Four posts carry the instrument deck of a small rover above its chassis, and I need one design for all of them, 480 pieces a year.

Taking the chassis top as zero, the deck's underside is at 52 mm. Below, an M5 x 10 screw comes up through a 1.4 mm wall. Above, an M5 x 12 screw comes down through the 2 mm deck. The posts stand on a rectangle of 150 x 130 mm.

People lift the rover by the deck, which pulls each post with 32.5 N, and lean on it, which pushes each one sideways with 25 N at the top. The posts are in plain sight, indoors.

Taking the post as free at the top, the sideways push bends its foot with 25 x 52 = 1300 N mm. A 10 mm round with an M5 thread in it still has a section modulus of 92 mm³, so the stress is 14 MPa. The 32.5 N pull adds almost nothing. Bright 6061-T6 bar of that diameter needs no turning on its outside.

Each post is a sawn length, turned at both ends: faced to 52 mm, chamfered 0.3 mm, drilled and tapped. The threads are 12 mm deep, and the screws reach in 8.6 mm from below and 10 mm from above, so neither bottoms. The core holes go 15 mm deep to leave the tap some room, and about 20 mm of solid bar remains between them. Both ends are alike, so a post cannot be fitted the wrong way up.

The part in FreeCAD (millimetres):

```python
"""Post."""

import math
import FreeCAD as App
import Part
from FreeCAD import Vector

PITCH = {2: 0.4, 2.5: 0.45, 3: 0.5, 4: 0.7, 5: 0.8}
POST_D, POST_L = 10, 52
POST_TAP_L, POST_CORE_L = 12, 15


def turned(*points):
    """A solid of revolution about z through (radius, z)."""
    profile = Part.makePolygon([Vector(x, 0, z) for x, z in [*points, points[0]]])
    return Part.Face(profile).revolve(Vector(0, 0, 0), Vector(0, 0, 1), 360)


def drill_tip(d):
    return d / 2 / math.tan(math.radians(70))


r, core = POST_D / 2, (5 - PITCH[5]) / 2
end = ((0, POST_CORE_L + drill_tip(2 * core)), (core, POST_CORE_L), (core, POST_TAP_L), (2.5, POST_TAP_L), (2.5, 0.3), (2.8, 0), (r - 0.3, 0), (r, 0.3))

result = turned(*end, *((x, POST_L - z) for x, z in end[::-1]))
Part.show(result)
```
